The foot carries a welding robot's first joint on a steel base plate. Datum: centre of the underside, angles from one base screw.

- Below: a 3 mm insulating plate. Four M10 screws at 0, 90, 180 and 270° on a 190 mm circle, in insulating bushes 12.7 mm across with 24 mm flanges. Their 18 mm sleeves must enter the insulating plate but not pass it.
- Two 8.03 mm pins at 120 and 300° on that circle, standing 10.5 mm high.
- Above: the joint's plate, 140.85 mm across and 8 mm thick, seated at height 50. Twelve M5 × 18 screws with 1.2 mm washers stand in the foot on a 124 mm circle, at 100° and every 30°. A radial M3 locating screw sits at 90°, height 54. A seal band starts at height 57.
- A side socket, M20 × 1.5 with a 26 mm flange; an earth lug for M4 inside, from which this part passes the earth on to the joint; a 70 mm opening for plugs.
- Load: 433 N m, turning or tipping.
- Dust and spatter; 1,000 a year.

The shape is round with a large opening, so I turn it from hollow 6061-T6 bar, mill the holes and anodise it black, with the contact faces masked so that they conduct earth.

The flange is 220 mm across, to hold the bush flanges, and 16 mm thick: the 18 mm sleeves then enter the insulating plate by 2 mm and stop 1 mm short of its far side. One pin gets a round 8.1 mm hole. The other gets a slot 10 mm long, since it only sets the angle.

A 148 mm column rises to a 141 mm recess, 7 mm deep, that centres the joint. The M5 screws engage 18 − 8 − 1.2 = 8.8 mm. A 3.2 mm notch takes the locating screw.

The socket sits at 25°, midway between two M5 threads. That leaves at least 62 × sin 15° − 10 − 2.5 = 3.5 mm of metal on each side. An inner ledge, 8 mm thick with an 80 mm opening, carries the earth screw.

CAD program (CadQuery, mm):

```python
"""Foot."""

import math
import cadquery as cq

SHOULDER_HEIGHT = 163
SHOULDER_OFFSET = 197  # J1 to the upper arm
PITCH = {2: 0.4, 2.5: 0.45, 3: 0.5, 4: 0.7, 5: 0.8, 6: 1, 8: 1.25, 10: 1.5}
CORE = {2: 1.6, 2.5: 2.05, 3: 2.5, 4: 3.3, 5: 4.2, 6: 5, 8: 6.8, 10: 8.5}
WASHER = {3: (6, 0.5), 4: (8, 0.8), 5: (12, 1.2)}  # hardened, captive under a hexagon head: across, thick
DRILL_POINT = 140
LEAD_IN = 0.5


def polar(radius, angle):
    return radius * math.cos(math.radians(angle)), radius * math.sin(math.radians(angle))


def bolt_circle(d, count, first=0):
    return tuple(polar(d / 2, first + k * 360 / count) for k in range(count))


def thread_for(size, engaged):
    """The thread runs on past the screw's tip."""
    return engaged + 1.5 * PITCH[size]


class Coupling:
    """The faces meet on z = 0. Hexagon screws stand in the side face below; the keyhole plate lies above, inside the lip."""

    def __init__(self, d, spigot, circle, count, first, screw, screw_length, plate):
        self.d = d
        self.spigot = spigot
        self.screw = screw
        self.plate = plate
        self.lip = plate - 1
        self.spots = bolt_circle(circle, count, first)  # the first screw, from the locating screw on +x
        self.thread_depth = thread_for(screw, screw_length - plate - WASHER[screw][1])


SHOULDER_COUPLING = Coupling(d=148, spigot=141, circle=124, count=12, first=10, screw=5, screw_length=18, plate=8)
LOCK_NOTCH = 3.2

SHOULDER_MOUNT = 84
FOOT_D, FOOT_FLANGE, FOOT_BORE, FOOT_FACE = 220, 16, 104, SHOULDER_HEIGHT - (SHOULDER_OFFSET - SHOULDER_MOUNT)
FOOT_BOLTS = bolt_circle(190, 4)
FOOT_DOWELS = bolt_circle(190, 2, 120)
FOOT_DOWEL = 8
FOOT_SLOT = 10
FOOT_DOWEL_HOLE = FOOT_DOWEL + 0.1
BUSH_HOLE = 13
INLET_AT = 25
INLET_HEIGHT = 33
INLET_SEAT = 72
INLET_SPOT = 27
INLET_THREAD = 20
FOOT_LEDGE = 8
FOOT_LEDGE_BORE = 80
EARTH_AT = INLET_AT + 180
EARTH_SCREW = 4
EARTH_SPOT = polar((FOOT_BORE + FOOT_LEDGE_BORE) / 4, EARTH_AT)
FOOT_TOP = cq.Plane(origin=(0, 0, FOOT_FACE), xDir=(0, 1, 0), normal=(0, 0, 1))
INLET = cq.Plane(origin=(*polar(INLET_SEAT, INLET_AT), INLET_HEIGHT), xDir=(0, 0, 1), normal=(*polar(1, INLET_AT), 0))


def drilled_depth(size, depth):
    """To the tip of the tap drill."""
    return depth + 1.6 * PITCH[size] + CORE[size] / 2 / math.tan(math.radians(DRILL_POINT / 2))


def threads(size, spots, depth, plane):
    """Blind threads, each with the end of its drilled hole."""
    r, core, end = size / 2, CORE[size] / 2, depth + 1.6 * PITCH[size]
    hole = (
        cq.Workplane("XZ")
        .polyline([(0, 0), (r, 0), (r, -depth), (core, -depth), (core, -end), (0, -drilled_depth(size, depth))])
        .close()
        .revolve(360, (0, 0, 0), (0, 1, 0))
        .val()
    )
    return cq.Workplane(plane).pushPoints(spots).eachpoint(lambda place: hole.moved(place), True)


def foot_body():
    c, top = SHOULDER_COUPLING, FOOT_FACE + SHOULDER_COUPLING.lip
    ledge, bore, spigot, neck, rim = FOOT_LEDGE_BORE / 2, FOOT_BORE / 2, c.spigot / 2, c.d / 2, FOOT_D / 2
    return (
        cq.Workplane("XZ")
        .moveTo(ledge + 1, 0)
        .lineTo(rim - LEAD_IN, 0)
        .lineTo(rim, LEAD_IN)
        .lineTo(rim, FOOT_FLANGE - 2)
        .lineTo(rim - 2, FOOT_FLANGE)
        .lineTo(neck + 3, FOOT_FLANGE)
        .tangentArcPoint((-3, 3))
        .lineTo(neck, top - 0.3)
        .lineTo(neck - 0.3, top)
        .lineTo(spigot + LEAD_IN, top)
        .lineTo(spigot, top - LEAD_IN)
        .lineTo(spigot, FOOT_FACE)
        .lineTo(bore + 1, FOOT_FACE)
        .lineTo(bore, FOOT_FACE - 1)
        .lineTo(bore, FOOT_LEDGE)
        .lineTo(ledge + LEAD_IN, FOOT_LEDGE)
        .lineTo(ledge, FOOT_LEDGE - LEAD_IN)
        .lineTo(ledge, 1)
        .close()
        .revolve(360, (0, 0, 0), (0, 1, 0))
    )


def foot_slot():
    """The second dowel only clocks the foot, so its hole is long toward the first."""
    x, y = FOOT_DOWELS[1]
    return (
        cq.Workplane("XY")
        .center(x, y)
        .slot2D(FOOT_SLOT, FOOT_DOWEL_HOLE, math.degrees(math.atan2(y, x)))
        .extrude(FOOT_FLANGE)
    )


c = SHOULDER_COUPLING
notch = cq.Workplane(FOOT_TOP).center(c.d / 2, 0).rect(c.d - c.spigot + 2, LOCK_NOTCH).extrude(c.plate)

result = (
    foot_body()
    .cut(notch)
    .cut(threads(c.screw, c.spots, c.thread_depth, FOOT_TOP))
    .cut(cq.Workplane("XY").pushPoints(FOOT_BOLTS).circle(BUSH_HOLE / 2).extrude(FOOT_FLANGE))
    .cut(cq.Workplane("XY").pushPoints(FOOT_DOWELS[:1]).circle(FOOT_DOWEL_HOLE / 2).extrude(FOOT_FLANGE))
    .cut(foot_slot())
    .cut(cq.Workplane("XY").pushPoints([EARTH_SPOT]).circle(EARTH_SCREW / 2).extrude(FOOT_LEDGE))
    .cut(cq.Workplane(INLET).circle(INLET_SPOT / 2).extrude(5))
    .cut(cq.Workplane(INLET).circle(INLET_THREAD / 2).extrude(-INLET_SEAT / 2))
)
```
